A hydraulic signal of up to 39 bar tells an excavator pump to reduce its flow. This piston turns the signal into movement of a lever. Stations start at the front face of the regulator body, where the signal enters.

- Bore: 14 mm wide to 11.5, then 10 mm to 71, then 10.5 mm to 85.
- Spring room from 85 on. A spring seat, 3 mm thick with a 7.2 mm hole, rests at 85 and must be guided and pushed.
- The spring gives 72 N at rest and 24 N/mm.
- An adjusting disc closes the room at 127 and can be screwed in by 4 mm.
- The lever's 4 mm pin stands at 64.4 at rest and reaches to 2.75 mm from the axis.
- Travel: 7.5 mm, whatever the spring setting.
- No soft seal. 2,400 a year.

Travel must not depend on the spring setting, so the piston stops on itself. A 13 mm head, 3 mm thick, meets the step in the bore after 7.5 mm. The stem, 7 mm thick, ends at 115.5; at full travel it only just reaches the disc, even with the disc screwed in 4 mm.

The 10 mm rod gives 78.5 mm² to the signal. Against 72 N, rising to 207 N, it starts to move at about 9 bar and finishes at 26, inside the 39 available. That is with the disc at 127. Screwed in 4 mm, the disc adds 72 N: finishing then takes 279 N, or 36 bar. This needs a softer spring than the brief's. At 24 N/mm, finishing with the disc right in would take 349 N, or 44 bar, and at 39 bar the piston would stop 1.7 mm short. The bore fixes the rod's area, so the piston can't make up for that. The spring's designer is therefore asked for 18 N/mm, still with 72 N at rest: 2.8 mm wire, 22 mm outside, 4.9 active coils, 43 mm free. Closed, that spring is about 19 mm long, and at least 27.5 mm are left to it.

The rod is its own seal: 20MnCr5, turned, case-hardened and ground to 9.97 mm. The step from rod to stem pushes the spring seat. A relief 2 mm wide and 0.3 mm deep is turned under the head before hardening, with a corner radius of at most 0.2 mm. Without it the wheel would leave a radius that meets the bore's edge before the head does: a radius of 0.5 mm would stop the piston about 0.4 mm short.

The lever's pin enters a groove 4.1 mm wide and 5 mm across at its floor. It runs all round, so the piston can go in at any angle and turn in service.

CAD program (CadQuery, mm):

```python
"""Pilot piston, at rest, along Z. Heights here are the brief's stations plus 88."""

from math import atan2, degrees, radians, sin, tan
import cadquery as cq

PLAY = 0.04
TILT = 16
PIVOT_Y = 164
TILT_BALL_Z = 81
SERVO_Y = PIVOT_Y - TILT_BALL_Z * tan(radians(TILT))
FEEDBACK_Z = 122
REG_Y = (88, 224)
SPOOL_Z = 194
SPOOL_PIN_Y = 152
ROD_D = 10
ROD_TRAVEL = 7.5
STEM_D = 7
PILOT_HEAD_D = 13
PILOT_HEAD_Y = 92
ADJUSTMENT = 4
SELECTOR_DROP = 10
LEAN = degrees(atan2(SPOOL_PIN_Y - SERVO_Y, SPOOL_Z - FEEDBACK_Z))
SELECTOR_Y = SPOOL_PIN_Y - SELECTOR_DROP * sin(radians(LEAN))
SELECTOR_D, SELECTOR_HOLE = 4, 8
FULCRUM_Y = SELECTOR_Y + (SELECTOR_HOLE - SELECTOR_D) / 2 - PLAY
SPRING_Y = 173
DISC_Y = 215


def turned(points):
    return cq.Workplane("XZ").polyline(points).close().revolve(360, (0, 0), (0, 1))


def groove(r, start, end):
    return cq.Workplane("XY", origin=(0, 0, start)).circle(r + 10).circle(r).extrude(end - start)


ROD_R = (ROD_D - 0.03) / 2
STEM = [(STEM_D / 2 - 0.5, DISC_Y - ROD_TRAVEL), (STEM_D / 2, DISC_Y - ROD_TRAVEL - 0.5), (STEM_D / 2, SPRING_Y), (ROD_R, SPRING_Y)]
ROD_GROOVE = (2.5, FULCRUM_Y - 2.05, FULCRUM_Y + 2.05)  # takes the lever's pin
HEAD_RELIEF = (ROD_R - 0.3, PILOT_HEAD_Y, PILOT_HEAD_Y + 2)  # the grinding wheel runs out here, so that the head's face seats; corner radius 0.2 at most
PILOT_PISTON = [*[(r, y - ADJUSTMENT) for r, y in STEM[:2]], *STEM[2:], (ROD_R, PILOT_HEAD_Y), (PILOT_HEAD_D / 2, PILOT_HEAD_Y), (PILOT_HEAD_D / 2, REG_Y[0] + 1)]
profile = PILOT_PISTON

piston = turned([(0, profile[0][1]), *profile, (0, profile[-1][1])]).cut(groove(*ROD_GROOVE)).cut(groove(*HEAD_RELIEF))

result = piston
```
